This foot bolts to a bench mill and carries the 101 mm wide head of a tilting rotary table on two 10 mm pins, whose axis is 19 mm above the mill's table. Forward of that axis, M8 screws with 16 mm washers stand at −17 and 83 mm in one T-slot, under pockets in the head that reach 17 mm above the mill; the rest of the head comes down to 10 mm, both level and upright, and needs an adjustable stop at each. Two M8 bolts, 27 mm from the pins, swing with the head from straight ahead to straight up and clamp with 10 kN each against a cutting moment of 75 N·m; an 11 mm wide scale of 36 mm inside radius about the pins sits on one side, the mill's table is 150 mm wide and wet with coolant, and 1,000 are needed a year.

Cut from solid, this foot would start as a 133 × 130 × 57 mm block of 7 kg, so at 1,000 a year a pattern pays. It is sand cast in iron with 1.5° of draft, then milled on its fitting faces.

The 8 mm plate leaves 2 mm under the head. The screw seats are cut down to 6.5 mm: washer and screw head add 9.6 mm and end at 16.1, below the pockets at 17. On the full plate they would strike. The slots are 4 mm longer across their line, so the unit can be squared to the mill.

Two ears, 14.5 mm thick, make the foot 130 mm wide. Each has a 9 mm arc slot with 3° to spare at both ends. Bolt and head grip each ear on two faces: 4 × 10 kN × 0.12 friction × 0.027 m = 130 N·m. One rim is milled back to 36 mm for the scale. Two M8 holes through the plate take stop screws, set from below.

The model, in FreeCAD:

```python
"""Base."""

import FreeCAD as App
import Part
from FreeCAD import Vector
from math import cos, radians, sin, sqrt, tan

PLAY = 0.04
STOCK, DRAFT = 2.5, 1.5  # castings
PITCH = {3: 0.5, 4: 0.7, 5: 0.8, 6: 1, 8: 1.25}
PLATE_T, PLATE_ROUND, PLATE_CORNER = 8, 2, 3
PLATE_LEFT, PLATE_RIGHT, PLATE_NOSE, PLATE_SHOULDER, PLATE_HALF = -37, 96, 15, 71, 48
PIVOT_Z, PIVOT_D, PIVOT_MOUTH = 19, 10, 12
PIN_SCREW_Y = 57.5
EAR_R, EAR_LEFT, EAR_OUT, EAR_ROUND, EAR_FOOT = 37.5, -18, 65, 4, 9  # the rim has stock for the scale's seat
STOP_M = 8
STOPS = ((76, 22), (-17, 42))
CLAMP_R, ARC_W, ARC_OVER = 27, 9, 3  # arc slot: radius, width, degrees beyond the travel
BOLT_X, BOLT_W, BOLT_TRAVEL, BOLT_SEAT_W, BOLT_SEAT_Z = (-17, 83), 9, 4, 17.5, 6.5  # for M8 screws or T-bolts with ISO 7089 washers
SCALE_R = 36
SCALE_Y = -57.5
REBATE_AT, REBATE_W = 50, 13.5  # milled seat of the scale
SCALE_SCREW = 4.5
CHEEK = 50.5
EAR_IN = CHEEK + PLAY / 2  # the clamps spring the ears onto the cheeks
UP, DOWN = Vector(0, 0, 1), Vector(0, 0, -1)


def polar(r, angle, y=0):
    """Point around the pivot's axis."""
    return Vector(r * cos(radians(angle)), y, PIVOT_Z + r * sin(radians(angle)))


def tangent(angle):
    return Vector(-sin(radians(angle)), 0, cos(radians(angle)))


def line(a, b):
    return Part.LineSegment(a, b).toShape()


def arc(a, b, c):
    return Part.Arc(a, b, c).toShape()


def prism(edges, direction):
    return Part.Face(Part.Wire(edges)).extrude(direction)


def bored(d, depth, seat, direction):
    return Part.makeCylinder(d / 2, depth, seat, direction)


def tapped(m, depth, seat, direction):
    return [bored(m, depth, seat, direction),
            bored(m - PITCH[m], depth + 3 * PITCH[m], seat, direction)]


# point on the surface, direction into the material
SCALE_SEATS = ((Vector(-SCALE_SCREW, SCALE_Y, PIVOT_Z + SCALE_R), DOWN),
               (polar(SCALE_R, DRAFT, SCALE_Y) - tangent(DRAFT) * SCALE_SCREW,
                Vector(-cos(radians(DRAFT)), 0, -sin(radians(DRAFT)))))
PIN_SCREW_SEATS = [Vector(0, side * PIN_SCREW_Y, 0) for side in (-1, 1)]


def plate_outline(points, inset, z):
    """Counterclockwise outline with rounded corners, moved inwards by inset."""
    arcs = []
    for i, (x, y) in enumerate(points):
        before, after = points[i - 1], points[(i + 1) % len(points)]
        corner = Vector(x, y, z)
        u = (Vector(before[0], before[1], z) - corner).normalize()
        v = (Vector(after[0], after[1], z) - corner).normalize()
        middle = (u + v).normalize()
        cosine = middle.dot(u)
        sine = sqrt(1 - cosine ** 2)
        center = corner + middle * (PLATE_CORNER / sine)
        reach = PLATE_CORNER * cosine / sine
        convex = u.cross(v).z < 0
        r = PLATE_CORNER - inset if convex else PLATE_CORNER + inset
        scale = r / PLATE_CORNER
        arcs.append((center + (corner + u * reach - center) * scale,
                     center - middle * r,
                     center + (corner + v * reach - center) * scale))
    edges = []
    for i, (start, mid, end) in enumerate(arcs):
        edges += [arc(start, mid, end), line(end, arcs[(i + 1) % len(arcs)][0])]
    return Part.Wire(edges)


def make_base_casting():
    """As cast: parted at its underside, with stock on the faces that are milled."""
    slope, foot = tan(radians(DRAFT)), -STOCK
    half = [(PLATE_LEFT, PLATE_NOSE), (EAR_LEFT, EAR_OUT - 1), (0, EAR_OUT - 1), (0, PLATE_HALF), (PLATE_SHOULDER, PLATE_HALF), (PLATE_RIGHT, PLATE_NOSE)]

    top = PIVOT_Z + EAR_R
    y = 2 * STOCK - EAR_IN
    rim_start, rim_end = polar(EAR_R, DRAFT, y), polar(EAR_R, 90, y)
    side = Part.makePolygon([
        rim_end,
        Vector(EAR_LEFT + top * slope, y, top),
        Vector(EAR_LEFT + foot * slope, y, foot),
        Vector(rim_start.x + (rim_start.z - foot) * slope, y, foot),
        rim_start])
    ear = prism(side.Edges + [arc(rim_start, polar(EAR_R, 45 + DRAFT / 2, y), rim_end)], Vector(0, -EAR_OUT, 0))

    inner, outer, lean = STOCK - 0.5 - EAR_IN, 0.5 - STOCK - EAR_OUT, (top - foot) * slope
    x = -2 * EAR_R
    section = Part.makePolygon([
        Vector(x, outer - lean, foot),
        Vector(x, inner + lean, foot),
        Vector(x, inner, top + 1),
        Vector(x, outer, top + 1),
        Vector(x, outer - lean, foot)])
    ear = ear.common(Part.Face(section).extrude(Vector(4 * EAR_R, 0, 0)))

    outside = min(ear.Faces, key=lambda f: f.CenterOfMass.y)
    rim = [e for e in outside.Edges if e.CenterOfMass.z > 0]
    corner = [e for e in ear.Edges
              if e.CenterOfMass.z > top - 0.01 and e.CenterOfMass.x < EAR_LEFT + top * slope + 0.01]
    ear = ear.makeFillet(EAR_ROUND, rim + corner)

    plan = [(x, -y) for x, y in half] + half[::-1]
    casting = Part.makeLoft([plate_outline(plan, 0, foot),
                             plate_outline(plan, (PLATE_T - foot) * slope, PLATE_T)], True, True)
    casting = casting.makeFillet(PLATE_ROUND, [e for e in casting.Edges if e.CenterOfMass.z > PLATE_T - 0.01])
    return casting.multiFuse([ear, ear.mirror(Vector(0, 0, 0), Vector(0, 1, 0))]).removeSplitter()


def rebate():
    y = -REBATE_AT
    r_in, r_out = SCALE_R, SCALE_R + 4
    middle = 45 + DRAFT / 2
    down, left = tangent(DRAFT) * -EAR_R, Vector(-EAR_R, 0, 0)
    in_0, in_1 = polar(r_in, DRAFT, y), polar(r_in, 90, y)
    out_0, out_1 = polar(r_out, DRAFT, y), polar(r_out, 90, y)
    return prism([
        line(in_1 + left, in_1),
        arc(in_1, polar(r_in, middle, y), in_0),
        line(in_0, in_0 + down),
        line(in_0 + down, out_0 + down),
        line(out_0 + down, out_0),
        arc(out_0, polar(r_out, middle, y), out_1),
        line(out_1, out_1 + left),
        line(out_1 + left, in_1 + left)], Vector(0, -REBATE_W, 0))


def arc_slot():
    y, r = -EAR_OUT, ARC_W / 2
    start, end = -ARC_OVER, 90 + ARC_OVER
    r_in, r_out = CLAMP_R - r, CLAMP_R + r
    return prism([
        arc(polar(r_out, start, y), polar(r_out, 45, y), polar(r_out, end, y)),
        arc(polar(r_out, end, y), polar(CLAMP_R, end, y) + tangent(end) * r, polar(r_in, end, y)),
        arc(polar(r_in, end, y), polar(r_in, 45, y), polar(r_in, start, y)),
        arc(polar(r_in, start, y), polar(CLAMP_R, start, y) - tangent(start) * r, polar(r_out, start, y))],
        Vector(0, 2 * EAR_OUT, 0))


def bolt_slot(x, width, floor):
    r, h = width / 2, BOLT_TRAVEL / 2
    a, b = Vector(x + r, h, floor), Vector(x - r, h, floor)
    c, d = Vector(x - r, -h, floor), Vector(x + r, -h, floor)
    return prism([
        arc(a, Vector(x, h + r, floor), b),
        line(b, c),
        arc(c, Vector(x, -h - r, floor), d),
        line(d, a)], Vector(0, 0, PLATE_T))


base = make_base_casting()
base = base.common(Part.makeBox(300, 2 * EAR_OUT, 100, Vector(-150, -EAR_OUT, 0)))
base = base.cut(Part.makeBox(300, 2 * EAR_IN, 100, Vector(-150, -EAR_IN, EAR_FOOT)))
base = base.cut(rebate())
base = base.cut(arc_slot())

base = base.cut(Part.makeCylinder(PIVOT_D / 2, 2 * EAR_OUT, Vector(0, -EAR_OUT, PIVOT_Z), Vector(0, 1, 0)))
for side in (-1, 1):
    base = base.cut(Part.makeCone(PIVOT_MOUTH / 2, 0, PIVOT_MOUTH / 2, Vector(0, side * EAR_OUT, PIVOT_Z), Vector(0, -side, 0)))

for width, floor in ((BOLT_W, 0), (BOLT_SEAT_W, BOLT_SEAT_Z)):
    for x in BOLT_X:
        base = base.cut(bolt_slot(x, width, floor))

for seat, direction in SCALE_SEATS:
    for hole in tapped(3, 7, seat, direction):
        base = base.cut(hole)
for seat in PIN_SCREW_SEATS:
    base = base.cut(bored(5, PIVOT_Z, seat, UP))
for x, y in STOPS:
    base = base.cut(bored(STOP_M, PLATE_T, Vector(x, y, PLATE_T), DOWN))

result = base.removeSplitter()
Part.show(result)
```
